- Front support of a bed robot, rolling on sheets and mattress covers at up to 94 mm/s.
- Datum: the middle of its axle, a fixed steel pin 2 mm in diameter, 7 mm above the ground.
- It runs between two cheeks whose faces stand 9.6 mm apart.
- The cheeks swivel about a vertical line 6 mm from the axle, inside a round recess of 30 mm.
- It carries up to 5 N and is dragged sideways for a moment whenever the robot turns.
- Hair and lint get in, and nobody will oil it.
- Yearly need: 50,000.

At 5 N on a 2 mm pin with 8.6 mm of bore between the chamfers, the bearing pressure is only 5 / (2 × 8.6) = 0.29 MPa, so plain PA6 can run dry on the steel and needs no bush. The bore is 2.2 mm, loose enough to turn with some lint in it.

The diameter of 14 mm follows from the axle's height. The tread is crowned, falling 0.7 mm toward its edges, so the roller pivots on its middle when the caster swings instead of scrubbing on a corner.

The hub is 9.2 mm wide and the rim 8.4 mm, so only the small hub can rub on the cheeks. Between them is a 1.5 mm web in the middle. That keeps the walls thin for moulding, with the parting line round the middle and a core from each side.

CAD program (build123d, mm):

```python
"""Caster roller, about the middle of its axle. The axle is drawn along z; in use it lies level."""

from build123d import *

ROLLER_D, ROLLER_W, ROLLER_WALL = 14, 9.2, 1.5
PIN_D = 2

out, half, bore = ROLLER_D / 2, ROLLER_W / 2, PIN_D / 2 + 0.1
with BuildPart() as roller:
    with BuildSketch(Plane.XZ):
        with BuildLine():
            RadiusArc((out, 0), (out - 0.7, half - 0.4), -12.9)
            Polyline((out - 0.7, half - 0.4), (out - ROLLER_WALL - 0.4, half - 0.4), (out - ROLLER_WALL - 0.5, ROLLER_WALL / 2), (bore + ROLLER_WALL + 0.1, ROLLER_WALL / 2),
                     (bore + ROLLER_WALL, half), (bore + 0.3, half), (bore, half - 0.3), (bore, 0), (out, 0))
        make_face()
        mirror(about=Plane.XZ)
    revolve()

result = roller.part
```
